We need the body of a robot's scrubbing head: it covers a pile roller 70 mm in diameter and 350 long, strips the water off it and leads it to a suction hose. All heights and distances are from the roller's axis. A rubber blade hangs 47 behind by a T-head 5.2 wide and 3 high on a 2.8 neck, its underside 22 below, with 6.5 of foam on top. A mop hangs 64 behind by a T-rib 10.4 wide and 3 high on a 5.4 neck, underside 17 below, and must rise by 4. End plates stand 182 each side of the middle, each held by three M4 screws. The hose port sits 57 behind and 85 to the right, on two M4 screws 52 apart. The 48 N head hangs from a block over the axis, on four M4 screws at 26 × 20. A motor passes 47 above. A counterweight sits on top at the left, held from below by two M5 screws 137 and 167 from the middle and 18 ahead. A spray bar 8 mm in diameter runs the full width inside, 36 ahead and 32 above. Water and detergent everywhere; 2,000 a year.

Roller, lip, duct, blade and mop all run the full width, so one constant section can do every job. That makes it an extrusion in 6063-T6, sawn to 364 mm, then drilled and tapped in a jig.

A roof 4 mm thick, its top 42 above the axis, covers the roller, passes under the motor and takes the block's threads. Behind it a scraper lip bites about 1.5 mm into the pile. Under the lip, a gap of about 9 mm between roller and duct floor lets water and grit fly into the duct.

The duct's floor holds two T-slots. The blade's is 5.6 mm wide inside and leaves room for the foam; the mop's is 11 mm wide and 4 mm higher than the rib needs. Thickened spots in the section give the end plates' M4 threads enough metal, 10 mm deep. The port's 24 mm hole goes through the duct's top.

CAD program (build123d, mm):

```python
"""Head housing."""

from build123d import *

def grid(at, dx, dy):
    return [(at[0] + i * dx / 2, at[1] + j * dy / 2) for i in (-1, 1) for j in (-1, 1)]


HEAD_X, HEAD_TOP, HEAD_REAR, HEAD_ROOF, DUCT_TOP = 182, 42, 72.5, 4, 8
BLADE_AT, BLADE_NECK, BLADE_HEAD = (47, -24), 2, 3  # the mouth of its T-slot
BLADE_PAD_FITTED = 6.5
BLADE_BACK = BLADE_NECK + BLADE_HEAD
MOP_AT = (64, -19)
MOP_RIB = (2.7, 5.2)
MOP_FLOAT = 4
END_SCREWS = [(-41, -9), (-39, 20), (21.5, 37.5)]
WEIGHT_SCREWS = [(167, -18), (137, -18)]
OUTLET_AT = (-85, 57)
OUTLET_D = 24
PORT_PITCH = 52
BLOCK_SCREWS = grid((0, 0), 26, 20)
LOW = (Align.CENTER, Align.CENTER, Align.MIN)
CLEAR = {3: 3.4, 4: 4.5, 5: 5.5, 6: 6.6}


def profile(*points):
    """A polygon; a third number rounds that corner."""
    with BuildSketch(mode=Mode.PRIVATE) as shape:
        add(Face(Wire.make_polygon([p[:2] for p in points])))
        for x, y, *radius in points:
            if radius and radius[0]:
                fillet(shape.vertices().sort_by_distance((x, y, 0))[0], radius[0])
    return shape.sketch


def pull(sketch, plane, start, end, mode=Mode.ADD):
    """Extrudes a sketch on a plane between two heights over it."""
    return extrude(plane.offset(start) * sketch, amount=end - start, dir=plane.z_dir, mode=mode)


def rounds(plane, points, d, start, end, mode=Mode.ADD):
    with Locations(*[plane.location * Pos(x, y, start) for x, y in points]):
        Cylinder(d / 2, end - start, align=LOW, mode=mode)


def holes(plane, points, d, start, end):
    rounds(plane, points, d, start, end, Mode.SUBTRACT)


TOP = Plane.XY
SIDE = Plane.YZ


def t_slot(at, neck, head, roof):
    """From front to rear; neck and head are half widths."""
    half = [(neck, 0), (neck, BLADE_NECK), (head, BLADE_NECK), (head, roof)]
    return [(at[0] + du, at[1] + dw) for du, dw in [*[(-du, dw) for du, dw in half], *half[::-1]]]


def head_section():
    """The extruded section: the roller's tunnel, whose scraper lip bites 1.5 into the pile, and under the lip a throat about 9 wide into the duct. The roller throws water and solids
    up through it, and the air carries them to the outlet. The duct's floor holds blade and mop."""
    roof, duct, (blade, foot), (mop, mouth) = HEAD_TOP - HEAD_ROOF, DUCT_TOP - HEAD_ROOF, BLADE_AT, MOP_AT
    front = [(-44, HEAD_TOP, 3), (-44, -3), (-45.5, -5), (-45.5, -13.5, 2), (-36.5, -13.5, 2), (-36.5, -4.5, 2), (-41, -4.5, 1), (-41, 15.5, 1), (-34.5, 15.5, 2), (-34.5, 24.5, 2), (-41, 24.5, 1), (-41, roof, 1)]
    lip = [(13, roof), (29, 27), (38, 9), (33.1, duct + 1.5), (33.3, duct)]
    floor = [(HEAD_REAR - 3, duct, 0.5), (HEAD_REAR - 3, -7, 2), (58, -8), (blade - 4.5, -11, 2), (blade - 4.5, foot)]
    slots = [*t_slot(BLADE_AT, 1.6, 2.8, BLADE_BACK + BLADE_PAD_FITTED), (blade + 4.5, foot), (blade + 4.5, -11.5, 1), (mop - 8, -10.5, 1), (mop - 8, mouth),
             *t_slot(MOP_AT, MOP_RIB[0] + 0.3, MOP_RIB[1] + 0.3, BLADE_BACK + MOP_FLOAT)]
    return profile(*front, *lip, *floor, *slots, (HEAD_REAR, mouth, 1), (HEAD_REAR, DUCT_TOP, 1), (41.3, DUCT_TOP), (31.4, 29), (26, 32.7), (26, HEAD_TOP, 2))


PORT_SCREWS = [(OUTLET_AT[0] + side * PORT_PITCH / 2, OUTLET_AT[1]) for side in (-1, 1)]

roof = HEAD_TOP - HEAD_ROOF
with BuildPart() as housing:
    pull(head_section(), SIDE, -HEAD_X, HEAD_X)
    holes(SIDE, END_SCREWS, 4, -HEAD_X, 10 - HEAD_X)
    holes(SIDE, END_SCREWS, 4, HEAD_X - 10, HEAD_X)
    holes(TOP, BLOCK_SCREWS, 4, roof - 1, HEAD_TOP)
    holes(TOP, WEIGHT_SCREWS, CLEAR[5], roof, HEAD_TOP)
    holes(TOP, [OUTLET_AT], OUTLET_D, DUCT_TOP - HEAD_ROOF, DUCT_TOP)
    holes(TOP, PORT_SCREWS, 4, DUCT_TOP - HEAD_ROOF, DUCT_TOP)

result = housing.part
```
